Six carbon spokes, 2.5 mm in outside diameter, brace the feet of a drone's guard cage, and this hub joins their inner ends. All six aim at one point on the vertical axis, 74 mm above the floor. Seen from above, with 0° forward, two spokes leave at ±90° and fall at 19.0° to feet 209 mm away; four leave at ±31.7° and ±148.3° and fall at 17.1° to feet 231 mm away. The spokes are cut to suit the hub. Allow 90 N along each, push or pull. The hub goes in last, through a triangular opening that just passes a 115 mm disc, and is lowered onto the spokes. Ten a year, indoors.

Thin spokes fail by bowing, so the hub should shorten them. A ring 80 mm in outside diameter leaves the long ones 176 mm of free length; a small button at the aiming point would leave about 206 mm. The bowing load rises by about a third, and the ring still passes the opening.

It is printed in PA12 powder. The section is a channel, 14 mm high round a 58 mm hole, with 1.2 mm walls and top. It is open below, so loose powder falls out.

At each spoke a solid bridge, 5.6 mm wide, crosses the channel and holds a closed 2.8 mm bore. The spoke stops on its floor, 33 mm from the aiming point, with about 8 mm bonded: 90 N over 63 mm² is 1.4 MPa. The ring's middle lies 11 mm under the aiming point, so the falling bores run near mid-height and keep material above and below.

The model, in build123d:

```python
"""Base ring. The inturned pole: a channel, open below, with a bored bridge for each spoke."""

import math
from itertools import combinations
from build123d import *

CAGE_R = 375
FOOT_DROP = 288  # centre to the foot nodes
SPOKE_DROP = 220  # centre to where the spokes aim
ROD_SETBACK = 4  # a node's centre to the rod's end
SOCKET_D, SOCKET_START, SOCKET_LEAD = 2.8, 3.9, 0.4  # closed bores with room for the glue, a floor to stop on and a lead-in
RING_D, RING_BORE, RING_H, RING_WALL, RING_BRIDGE = 80, 58, 14, 1.2, 5.6
RING_DROP = 11  # the ring's middle under the spokes' aim
SPOKE_SETBACK = 33


def sphere_directions():
    golden = (1 + math.sqrt(5)) / 2
    corners = [Vector(v).normalized() for a in (1, -1) for b in (1, -1) for v in ((a * golden, 0, b), (b, a * golden, 0), (0, b, a * golden))]
    return corners + [(a + b).normalized() for a, b in combinations(corners, 2) if 40 < a.get_angle(b) < 70]


RADIALS = sphere_directions()
SITES = range(len(RADIALS))
STRUTS = [(i, j) for i, j in combinations(SITES, 2) if RADIALS[i].get_angle(RADIALS[j]) < 40]
NEIGHBOURS = [[a + b - i for a, b in STRUTS if i in (a, b)] for i in SITES]
POLE = min(SITES, key=lambda i: RADIALS[i].Z)
FEET = NEIGHBOURS[POLE]


def site_point(i):
    p = RADIALS[i] * CAGE_R
    return Vector(p.X, p.Y, -SPOKE_DROP if i == POLE else -FOOT_DROP if i in FEET else p.Z)


def by_feet(i):
    return any(j in FEET for j in NEIGHBOURS[i])


def node_plane(i):
    """For this ring: level at the spokes' aim, x forward and z up, into the cage.
    At any other node z points out of the cage; x points down beside the feet, and elsewhere along a short rod."""
    if i == POLE:
        return Plane.XY.offset(-SPOKE_DROP)
    toward = Vector(0, 0, -1) if by_feet(i) else RADIALS[min(NEIGHBOURS[i])]
    return Plane(site_point(i), x_dir=toward - RADIALS[i] * toward.dot(RADIALS[i]), z_dir=RADIALS[i])


def socket_planes(i):
    """In a node's own coordinates, a plane at its centre for each rod: z along the rod, x toward the node's own z, which is up for this ring."""
    ways = [node_plane(i).to_local_coords(site_point(j)).normalized() for j in NEIGHBOURS[i]]
    return [Plane((0, 0, 0), x_dir=Vector(0, 0, 1) - way * way.Z, z_dir=way) for way in ways]


def rod_bore(floor, mouth):
    """Along z: a socket from its floor to its mouth, where it widens to a lead-in."""
    r = SOCKET_D / 2
    with BuildPart() as bore:
        with BuildSketch(Plane.XZ):
            Polygon((0, floor), (r, floor), (r, mouth - SOCKET_LEAD), (r + SOCKET_LEAD, mouth), (r + SOCKET_LEAD, mouth + 2), (0, mouth + 2), align=None)
        revolve(axis=Axis.Z)
    return bore.part


sockets = socket_planes(POLE)
bore = rod_bore(SPOKE_SETBACK - ROD_SETBACK + SOCKET_START, RING_D / 2 + 1.2)
with BuildPart() as part:
    with BuildSketch(Plane.XY.offset(-RING_DROP)):
        Circle(RING_D / 2)
        Circle(RING_BORE / 2, mode=Mode.SUBTRACT)
    extrude(amount=RING_H / 2, both=True)
    chamfer(part.edges().group_by(Axis.Z)[-1], 0.6)
    with BuildSketch(Plane.XY.offset(-RING_DROP - RING_H / 2)):
        Circle(RING_D / 2 - RING_WALL)
        Circle(RING_BORE / 2 + RING_WALL, mode=Mode.SUBTRACT)
        for plane in sockets:
            Rectangle(RING_D, RING_BRIDGE, rotation=math.degrees(math.atan2(plane.z_dir.Y, plane.z_dir.X)), align=(Align.MIN, Align.CENTER), mode=Mode.SUBTRACT)
    extrude(amount=RING_H - RING_WALL, mode=Mode.SUBTRACT)
    with Locations(*sockets):
        add(bore, mode=Mode.SUBTRACT)

result = part.part
```
